We need the lid over the fuel tank of our surveillance UAV. It comes off for service and closes the top of the fuselage flush. Measure x from the nose and z from the floor.

The opening runs from x 712 to 1078, where the fuselage skin ends and leaves it open to the rear. It is 160 wide as far as x 900, then narrows to 141; its front corners have a 12 radius. The skin around it is 1.3 thick. On the centreline its outside lies at z 653 at x 740, 646 at x 860, 634 at x 990 and 624 at x 1078.

Nine seats with 2.4 holes lie 4 below the surface: at x 722, 842, 935 and 1040, 68, 72, 70 and 66 each side of the centreline, and one at x 719 in the middle.

Behind, at x 1079, stands the engine hood's mouth: 130 wide, top at z 680, wall 1.2. Lead the air up to it, but leave a slot of at least 8. At 35 m/s suction lifts the lid with about 60 N. We build 24 a year.

The lid has to continue a doubly curved skin and also rise towards the hood. At 24 a year that is a job for laser-sintered PA12, painted, because it needs no mould.

The wall is 1.3, like the skin around it, and the edge stays 0.4 inside the opening at the front and sides. At the open rear it runs to x 1078, 1 short of the hood. From x 900 a hollow hump grows out of the surface. It is 110 wide and reaches z 665 at the rear, where a wall closes it. Under the hood's inner top at z 678.8 that leaves a slot of nearly 14, and about 9 at the sides. Without the hump the mouth would face the air with a step of more than 50.

At each of the nine seats the wall thickens to a boss, 9 across and 4 deep, which stands on the seat and takes a countersunk 3 mm screw flush. The suction comes to about 7 N a screw.

CAD program (CadQuery, mm):

```python
"""Centre cover."""

import math
import cadquery as cq

SIDES = (1, -1)  # right, left
FAR = 2000
SEAM = 0.4  # gap round hatches and panels
# x, half width, z0, z1, (upper, lower) squareness, height of the widest line
POD = [(0, 9, 472, 490, (2, 2), 481), (6, 25, 454, 506, (2.1, 2.1), 481), (20, 43, 437, 522, (2.2, 2.2), 481),
       (45, 62, 421, 542, (2.2, 2.4), 483), (80, 79, 409, 562, (2.3, 2.7), 486), (130, 95, 399, 584, (2.5, 3), 490),
       (230, 110, 388, 610, (2.9, 3.6), 497), (360, 117, 367, 626, (3.4, 4), 500), (560, 118, 358, 638, (3.8, 4.5), 500),
       (720, 118, 358, 646, (4, 4.5), 500), (860, 116, 358, 646, (4, 4.5), 500), (990, 107, 374, 634, (4, 4.2), 500),
       (1078, 97, 398, 624, (3.8, 3.6), 500)]
HUMP = [(900, 8, 622, 642, (2.2, 2.2), 632), (945, 36, 612, 659, (2.3, 2.3), 630),
        (1005, 52, 600, 666, (2.5, 2.5), 622), (1078, 55, 590, 665, (2.7, 2.7), 614)]
SHELL = 1.3
POD_END = 1078
CENTRE_COVER = [(712, -80), (900, -80), (1090, -70), (1090, 70), (900, 80), (712, 80)]
CORNER_RADIUS = 12
CENTRE_SCREWS = [*[(x, s * y) for x, y in ((722, 68), (842, 72), (935, 70), (1040, 66)) for s in SIDES], (719, 0)]
LUG_SEAT = 4
CLARK_Y = [(0, 3.5, 3.5), (1.25, 5.45, 1.93), (5, 7.9, 0.93), (10, 9.6, 0.42), (20, 11.36, 0.03), (30, 11.7, 0),
           (40, 11.4, 0), (50, 10.52, 0), (60, 9.15, 0), (70, 7.35, 0), (80, 5.22, 0), (90, 2.8, 0), (100, 0.25, 0)]
WING_Z = 607
NOSE_Z = 620
ROOT_LE = 632
WING_TE = 1053
ROOT_Y = 168
ROOT_FILLET = (0, 4, 17, 28, 30, 30, 30)  # how far the nose runs forward, in even steps from the root to the middle


def slab(x0, x1):
    return cq.Workplane("YZ", origin=(x0, 0, 0)).rect(2 * FAR, 2 * FAR).extrude(x1 - x0)


def contour(x, half, z0, z1, n, mid, slope=0.026):
    """The outline across X at x; n is 2 for an ellipse and 6 nearly square. Both halves lean in from mid by slope."""
    edges = []
    for high, power in zip((z1 - mid, z0 - mid), n):
        lean = min(slope * abs(high), 0.6 * half)
        fine = []
        for k in range(201):
            t = k * math.pi / 200
            rise = abs(math.sin(t)) ** (2 / power) if 0 < k < 200 else 0
            across = math.copysign(abs(math.cos(t)) ** (2 / power), math.cos(t))
            fine.append(((half - lean * rise) * across, mid + high * rise))
        run = [0]
        for a, b in zip(fine, fine[1:]):
            run.append(run[-1] + math.dist(a, b))
        points = [fine[0]]
        for k in range(1, 12):
            s = run[-1] * k / 12
            i = sum(r <= s for r in run) - 1
            t = (s - run[i]) / (run[i + 1] - run[i])
            points.append([a + (b - a) * t for a, b in zip(fine[i], fine[i + 1])])
        points.append(fine[-1])
        ways = [cq.Vector(0, -lean, way * high).normalized() * (run[-1] / 12) for way in SIDES]
        edges.append(cq.Edge.makeSpline([cq.Vector(x, *p) for p in points], tangents=ways,
                                        parameters=list(range(13)), scale=False))
    return cq.Wire.assembleEdges(edges)


def even(rows, count):
    """Rows at even steps, on curves that pass through the given ones and never overshoot them."""
    steps = [math.hypot(b[0] - a[0], 2 * max(abs(v - u) for u, v in zip(a[1:4], b[1:4]))) for a, b in zip(rows, rows[1:])]
    rates = [[(v - u) / h for u, v in zip(a, b)] for a, b, h in zip(rows, rows[1:], steps)]
    slopes = [rates[0], *([2 * p * q / (p + q) if p * q > 0 else 0 for p, q in zip(a, b)] for a, b in zip(rates, rates[1:])), rates[-1]]
    for i in range(count):
        s, k = i * sum(steps) / (count - 1), 0
        while k < len(steps) - 1 and s > steps[k]:
            s, k = s - steps[k], k + 1
        t, h = s / steps[k], steps[k]
        yield [(1 + 2 * t) * (1 - t) ** 2 * a + t * (1 - t) ** 2 * h * p + t * t * (3 - 2 * t) * b + t * t * (t - 1) * h * q
               for a, b, p, q in zip(rows[k], rows[k + 1], slopes[k], slopes[k + 1])]


def body(rows, wall=0.0, count=10, skip=0, run_on=False):
    """A smooth solid along X through rows; with a wall, the room inside it, less its first skip sections or one longer."""
    rows = list(even([(*r[:4], *r[4], r[5]) for r in rows], count))
    sections = []
    if run_on:
        rows, count = [*rows, [2 * b - a for a, b in zip(*rows[-2:])]], count + 1
    for k, r in list(enumerate(rows))[skip:]:
        a, b = rows[max(k - 1, 0)], rows[min(k + 1, count - 1)]
        half, z0, z1 = (r[i] + way * wall * math.hypot(1, (b[i] - a[i]) / (b[0] - a[0])) for i, way in ((1, -1), (2, 1), (3, -1)))
        x = r[0] + (wall > 0) * ((k == count - 1) - (k == 0)) * 0.3
        sections.append(contour(x, half, z0, z1, r[4:6], r[6]))
    return cq.Workplane(obj=cq.Solid.makeLoft(sections))


def wing_points(le, inset=0.0, thick=1.0, belly=0.0, edge=0.3):
    """Upper and lower (x, z) from the nose aft. The nose keeps one height, so that the skins part on a plane."""
    chord, sides = WING_TE - le, []
    for column, out in ((1, 1), (2, -1)):
        line = []
        for row in CLARK_Y:
            u = row[0] / 100
            z = row[column] * chord / 100 + (NOSE_Z - WING_Z - 0.035 * chord) * max(1 - u / 0.3, 0) ** 2
            sag = belly * (1 - row[2] / 3.5) * (out < 0)
            line.append(cq.Vector(le + chord * (0.985 * u + 0.015 * math.sqrt(u)), WING_Z + z * thick - sag))
        ways = [cq.Vector(0, out), *((b - p).normalized() + (p - a).normalized() for a, p, b in zip(line, line[1:], line[2:])), line[-1] - line[-2]]
        if out < 0:
            ways[5:] = [cq.Vector(1, 0)] * len(ways[5:])
        sides.append([p + cq.Vector(w.y, -w.x).normalized() * (out * inset) for p, w in zip(line, ways)])
    sides[0][-1] = cq.Vector(sides[1][-1].x, max(sides[0][-1].y, sides[1][-1].y + edge))
    return sides


def wing_section(y, le, inset=0.0, **shape):
    """The upper curve, the trailing edge, and the lower nose curve with its flat."""
    upper, lower = ([cq.Vector(p.x, y, p.y) for p in side] for side in wing_points(le, inset, **shape))
    steps = [math.sqrt(row[0] / 100) for row in CLARK_Y]
    reach = lower[-1].x - le
    ways = [(lower[1] - lower[0]) * (1 / steps[1]) - cq.Vector(0.11 * reach, 0, 0), cq.Vector(2 * steps[5] * reach, 0, 0)]
    return cq.Wire.assembleEdges([
        cq.Edge.makeSpline(upper, parameters=steps),
        cq.Edge.makeLine(upper[-1], lower[-1]),
        cq.Edge.makeLine(lower[5], lower[-1]),
        cq.Edge.makeSpline(lower[:6], tangents=ways, parameters=steps[:6], scale=False),
    ])


def stub(inset=0.0):
    """The wing's middle, which swells into the pod."""
    reach, chord, sections = ROOT_Y - 3 * bool(inset), WING_TE - ROOT_LE, []
    for k in range(-6, 7):
        more = ROOT_FILLET[6 - abs(k)]
        thick = chord / (chord + more) - 0.002 * more
        sections.append(wing_section(reach * k / 6, ROOT_LE - more, inset, thick=thick, belly=more / 2))
    whole = cq.Workplane(obj=cq.Solid.makeLoft(sections))
    return whole.intersect(slab(0, WING_TE - 30)) if inset else whole


def hit(solid, x, y):
    """The point where a solid's skin is highest at (x, y), and the normal there."""
    line = cq.Edge.makeLine(cq.Vector(x, y, 0), cq.Vector(x, y, FAR))
    point = max((v.Center() for v in line.intersect(solid).Vertices()), key=lambda p: p.z)
    normal = solid.facesIntersectedByLine((x, y, FAR), (0, 0, -1))[0].normalAt(point)
    return point, normal if normal.z > 0 else normal * -1


def on_top(solids, x, y):
    """The place on the outermost skin at (x, y), with Z pointing out."""
    point, normal = max((hit(s, x, y) for s in solids), key=lambda h: h[0].z)
    return cq.Plane(origin=point, normal=normal).location


def at_places(tool, places):
    return cq.Compound.makeCompound([tool.val().moved(place) for place in places])


pod, wing = body(POD, count=40), stub()
screws = [on_top((pod.val(), wing.val()), x, y) for x, y in CENTRE_SCREWS]

# The skin within the cover's outline
within = (
    cq.Workplane("XY", origin=(0, 0, 580))
    .polyline(CENTRE_COVER)
    .close()
    .offset2D(-SEAM)
    .extrude(800 - 580)
    .edges("|Z")
    .edges("<X")
    .fillet(CORNER_RADIUS - SEAM)
)
cover = pod.union(wing).union(body(HUMP, count=8)).intersect(within)

# The rooms under the skin, less a boss for each screw
bosses = at_places(cq.Workplane("XY", origin=(0, 0, -LUG_SEAT)).circle(9 / 2).extrude(LUG_SEAT + 3), screws)
rooms = [
    body(POD, SHELL, count=40, skip=1, run_on=True),
    stub(SHELL),
    body(HUMP, SHELL, count=8).intersect(slab(915, POD_END - SHELL)),
]
for room in rooms:
    cover = cover.cut(room.cut(bosses))

# The seat and clearance hole of each flush screw
d, depth, above = 3, LUG_SEAT + 1, 3
countersink = (
    cq.Workplane("XZ")
    .polyline([(0, -depth), (0.57 * d, -depth), (0.57 * d, -0.55 * d), (1.16 * d, 0.04 * d), (1.16 * d, above), (0, above)])
    .close()
    .revolve(360, (0, 0, 0), (0, 1, 0))
)
result = cover.cut(at_places(countersink, screws))
```
